- Transparent filling of a framed guard door; lets staff watch the machine.
- The door frame is built round it from four mitred aluminium bars.
- Datum: middle of the frame. Clear opening between the bars 447 x 383 mm.
- Each bar has a groove facing inward, 5.6 mm wide and 8 mm deep.
- Carries a snap-in recessed pull: cut-out 42 x 74 mm, cover plate 64 x 96 mm. It sits near the free upright bar at mid height, and its plate must clear the bar.
- Loaded by the hand that opens the door. Indoors, up to 40 °C.
- 40 a year.

The groove suits extruded 5 mm sheet, which comes up to 0.25 mm too thick, and leaves 0.6 mm for that. Cast sheet may come 0.9 mm too thick and then does not enter the groove, so the order must say extruded. Clear acrylic is laser-cut, outline and pull opening together, then annealed for two hours at 80 °C and cooled slowly. Without that, the cut edges of extruded sheet may craze when a cleaner with alcohol reaches them.

At 462 x 398 mm the pane reaches 7.5 mm into each groove and keeps 0.5 mm to its floor. Acrylic grows about 0.4 mm more than the aluminium frame over this width for 20 K, so it does not push the mitres apart.

The pull's opening is centred 161.5 mm from the middle. That puts it 62 mm from the free bar, and its cover plate clears the bar by 30 mm. The 48.5 mm of sheet between opening and pane edge carries the hand's pull. Corners of the opening have a 3 mm radius, because acrylic cracks from sharp ones.

The model, in FreeCAD:

```python
"""Rear door pane."""

import FreeCAD as App
import Part
from FreeCAD import Vector

DOOR_GROOVE = 22
PANE_T = 5
PULL_CUT = (42, 74)
PULL_IN = 92
REAR_DOOR = (507, 443)  # width, height


def pad(length, width, radius, thickness, spot=(0, 0)):
    """A rectangle with rounded corners, extruded."""
    u, v = spot
    corner = Vector(u - length / 2, v - width / 2, -thickness / 2)
    solid = Part.makeBox(length, width, thickness, corner)
    if radius:
        # The upright edges are the ones centred on z = 0
        upright = [e for e in solid.Edges if abs(e.CenterOfMass.z) < 1e-6]
        solid = solid.makeFillet(radius, upright)
    return solid


def door_pane(door):
    width, height = door
    inset = 2 * DOOR_GROOVE + 1
    pane = pad(width - inset, height - inset, 0, PANE_T)
    pull = pad(*PULL_CUT, 3, PANE_T, (width / 2 - PULL_IN, 0))
    return pane.cut(pull)


result = door_pane(REAR_DOOR)
Part.show(result)
```
